- Carries a spinning-disc nozzle below a drone's arm and brings it the liquid.
- Datum: upper face of a 4.5 mm thick bracket floor, with a 12.3 mm hole for the part.
- Above the floor, a hose elbow with a female M12 × 1 thread takes 12.5 mm of the part.
- Below the floor, a 6 mm thick M12 × 1 nut clamps it.
- Nozzle: female M12 × 1 thread, 12 mm deep, its top face 98.5 mm below the datum.
- Flow 2.5 l/min at 2 bar. Both ends must be tight.
- The nozzle weighs 0.15 kg, its centre about 40 mm below its top. Road jolts reach three times its weight.
- The liquids are pesticides and fertilisers.
- 4,000 pieces a year.

One tube can be hanger and pipe at once, so there is no separate hose down to the nozzle. It is 6061-T6, 12 mm outside and 7 mm inside. At 2.5 l/min the liquid moves at 1.1 m/s, slow enough to lose little pressure.

The length adds up from the neighbours: 12.5 mm in the elbow, 98.5 mm from the floor's upper face to the nozzle, and 12 mm in the nozzle, 123 mm in all. The upper thread must pass elbow, floor and nut, which is 23 mm, so I cut 25 mm. The lower one is 12 mm long.

A fine M12 × 1 thread leaves about 1.9 mm of wall at its root. In a jolt the nozzle bends that section by about 0.56 N·m, some 6 MPa. The tube is sawn, then faced, chamfered 0.7 mm and threaded on a lathe. Pipe sealant closes both threads, and anodising slows the chemicals.

The part in CadQuery (millimetres):

```python
"""Drop rod. Its upper end lies at z = 0, so the datum, the floor's upper face, is at z = -12.5; the nozzle end points down."""

import cadquery as cq

ROD_D = 12
ROD_BORE = 7
ROD_LENGTH = 123

drop = (
    cq.Workplane("XY")
    .circle(ROD_D / 2)
    .extrude(-ROD_LENGTH)
    .edges("%CIRCLE")
    .chamfer(0.7)
    .faces(">Z")
    .workplane(origin=(0, 0, 0))
    .hole(ROD_BORE)
)

result = drop
```
